Close the lower end of a camera's pan drive against rain and spray. The cap comes off whenever the wiring is serviced.

Datum: the ends of three standoffs, z outward. They have M2.5 threads on a 27 mm radius, at 60, 180 and 300 degrees. The housing round them is 76 mm outside with a 61 mm bore, and its rim ends at z = 3.8. A pair of small video plugs and their cable lie near the axis and can reach z = 3 within 22 mm of it.

The lens hood swings past just below, so nothing may stand further out than z = 8. The screws have sealing rings under button heads 4.7 mm across. The drive is made 12 times a year.

A round lid with a spigot can seal on the housing's bore, so the rim needs no finish. I turn it from 6061, then dish and drill it on the mill.

The 60.9 mm spigot sits on the standoffs and carries an O-ring of 1.5 mm cord in a groove of 58.6 mm. The gap there is 1.2 mm, a squeeze of 20 percent. The flange starts at z = 4, 0.2 mm clear of the rim, so the standoffs alone set its height. It is 76 mm across, flush with the housing.

A recess 46 mm wide and 4 deep makes room for the video plugs. Outside, a dish 60 mm wide and 1 mm deep takes in most of the screw heads. The cap ends at z = 6.5 and the heads just under 7, inside the 8 mm limit.

The part in CadQuery (millimetres):

```python
"""Pan cap."""

import math
import cadquery as cq

THREAD = {2.5: (0.45, 2.9, 4.5, 2), 3: (0.5, 3.4, 5.5, 2.5), 4: (0.7, 4.5, 7, 3), 5: (0.8, 5.5, 8.5, 4), 8: (1.25, 9, 13, 6)}
CHAMBER_D = 61
POST_R, POST_ANGLES = 27, (60, 180, 300)
CAP_SPIGOT, CAP_T, CAP_DISH, CAP_DISH_D, CAP_ROOM_D, CAP_GROOVE_D, CAP_GROOVE = 4, 2.5, 1, 60, 46, 58.6, (1, 3)
PAN_OD = 76


def polar(r, *angles):
    return [(r * math.cos(math.radians(a)), r * math.sin(math.radians(a))) for a in angles]


def steps(*rows):
    """A turned contour as (radius, z), from rows of (diameter, from, to) with optional chamfers at both ends (negative in a bore)."""
    points = []
    for d, z0, z1, *edge in rows:
        a, b = edge or (0, 0)
        points += [(d / 2 - a, z0), (d / 2, z0 + abs(a)), (d / 2, z1 - abs(b)), (d / 2 - b, z1)]
    return list(dict.fromkeys(points))


POSTS = polar(POST_R, *POST_ANGLES)

spigot, top = CHAMBER_D - 0.1, CAP_SPIGOT + CAP_T
outside = steps(
    (spigot, 0, CAP_GROOVE[0], 0.3, 0),
    (CAP_GROOVE_D, *CAP_GROOVE),
    (spigot, CAP_GROOVE[1], CAP_SPIGOT),
    (PAN_OD, CAP_SPIGOT, top, 0, 1.2),
)
inside = [(CAP_ROOM_D / 2, 0), (CAP_ROOM_D / 2, CAP_SPIGOT), (0, CAP_SPIGOT), (0, top)]

result = (
    cq.Workplane("XZ")
    .polyline(outside + inside[::-1])
    .close()
    .revolve(360, (0, 0), (0, 1))
    .faces(">Z")
    .workplane(origin=(0, 0, 0))
    .hole(CAP_DISH_D, CAP_DISH)
    .pushPoints(POSTS)
    .hole(THREAD[2.5][1])
)
```
